A signal tower has to stand beside a 40 mm square post, on its outer side. That face has an 8 mm T-slot for M8 nuts, each 22 mm long. A 15 mm recess with a screw head interrupts the slot; its centre is the datum. The tower should be seated 42 mm above it.

The tower is a 22 mm threaded pole, clamped between two nuts 35 mm across their corners. Its lamps are 50 mm in diameter and reach 436 mm above the seat. The post carries on upward next to them, so leave at least 25 mm between for cleaning. The tower weighs 0.3 kg, but allow for a 20 N knock at its top, toward or away from the post. We need 20 a year.

The knock governs, not the weight: 20 N × 436 mm = 8.7 N m at the seat. An angle folded from 6 mm 5052 aluminium, 38 mm wide, takes it. The weakest section is across the pole's hole, where 15.5 mm of width remains. Even without help from the nuts, the stress there is 8,700 / (15.5 × 6² / 6) = 94 MPa, about half of yield.

The pole's 22.5 mm hole lies 60 mm out from the post, which leaves 35 mm beside the lamps.

Two M8 screws hold the upright leg, 19 mm above the recess and 23 mm below it. That keeps both nuts on whole slot.

The bend has a 9 mm inside radius. The upper screw hole ends only 3.5 mm from it and would be pulled out of shape, so both screw holes are drilled after folding. The blank is laser-cut, and the finished part tumbled and anodised.

The part in CadQuery (millimetres):

```python
"""Tower bracket; z = 0 is the tower's seat, 42 above the recess's centre, and x = 0 is the post's face."""

import cadquery as cq

THICK_LUG = 6
TOWER_OUT = 60
TOWER_POLE_D = 22
TOWER_T = THICK_LUG
CLEAR = {2: 2.4, 2.5: 2.9, 3: 3.4, 4: 4.5, 5: 5.5, 6: 6.6, 8: 9}

TOWER_HOLES = [(0, z) for z in (-65, -23)]  # either side of the recess in the post

t = TOWER_T
bracket = (
    cq.Workplane("XZ")
    .polyline([(0, -78), (0, 0), (TOWER_OUT + 19, 0), (TOWER_OUT + 19, -t), (t, -t), (t, -78)])
    .close()
    .extrude(19, both=True)
    .edges(cq.selectors.NearestToPointSelector((t, 0, -t)))
    .fillet(1.5 * t)
    .edges("|Y and <X and >Z")
    .fillet(2.5 * t)
)
bracket = bracket.cut(cq.Workplane("YZ").pushPoints(TOWER_HOLES).circle(CLEAR[8] / 2).extrude(t))
bracket = bracket.cut(cq.Workplane("XY").center(TOWER_OUT, 0).circle((TOWER_POLE_D + 0.5) / 2).extrude(-t))

result = bracket
```
